A winch motor lies in a saddle and needs something over it that stops its case from turning and lets it lift out upward. Sizes are from the motor's axis.

The gearhead is a plain cylinder, 34 mm in diameter. The saddle holds it from below. It is 20 mm wide along the axis, and its flat tops lie 6.4 mm below the axis. Each top has an M4 thread 27 mm to the side. On one side a 3 mm hex key must pass straight down, 37 mm from the axis and 4 mm off the saddle's middle.

The motor reacts with up to 3 N m. We make 20 a year, for dry indoor use.

Friction must hold 3 / 0.017 = 176 N at the gearhead's surface. With a friction of 0.2 and both strap and saddle gripping, each leg has to pull 176 / (0.2 × (π + 2)) = 171 N. Two M4 screws give far more.

A band of 1.9 mm 5052-H32, 20 mm wide like the saddle, is enough. It is laser-cut flat. The ears are bent first, at 2 mm inside radius, and then the band is pressed over a round bar to 17 mm inside radius. Bending rolls would foul the ears and leave the band straight beside them.

The ears' undersides lie 5.9 mm below the axis, so 0.5 mm stays open above the saddle. Without that gap the screws would clamp the ears to the saddle before the band is tight.

Each ear has a 4.5 mm hole and corners of 8 mm radius. It ends 35 mm from the axis, which leaves the key its way down.

CAD program (build123d, mm):

```python
"""Motor strap."""

from build123d import *

SHEET = 1.9
CLEAR = {2.5: 2.9, 3: 3.4, 4: 4.5, 6: 6.6}
GEARHEAD_D = 34
CLAMP_W = 20
CLAMP_SCREW = 27
CLAMP_EAR = 35
CLAMP_LEG = 2
CLAMP_BEND = 2

inside, ear = GEARHEAD_D / 2, -CLAMP_LEG - CLAMP_BEND
with BuildPart() as strap:
    with BuildSketch(Plane.XZ):
        with BuildLine():
            for r, bend, z in ((inside, CLAMP_BEND + SHEET, ear - SHEET), (inside + SHEET, CLAMP_BEND, ear)):
                ThreePointArc((-r, 0), (0, r), (r, 0))
                for way in (-1, 1):
                    FilletPolyline((way * r, 0), (way * r, z), (way * CLAMP_EAR, z), radius=bend)
            for way in (-1, 1):
                Line((way * CLAMP_EAR, ear), (way * CLAMP_EAR, ear - SHEET))
        make_face()
    extrude(amount=CLAMP_W / 2, both=True)
    fillet([e for e in strap.edges().filter_by(Axis.Z) if abs(e.center().X) > CLAMP_EAR - 1], CLAMP_EAR - CLAMP_SCREW)
    with Locations((-CLAMP_SCREW, 0, 0), (CLAMP_SCREW, 0, 0)):
        Hole(CLEAR[4] / 2)

result = strap.part
```
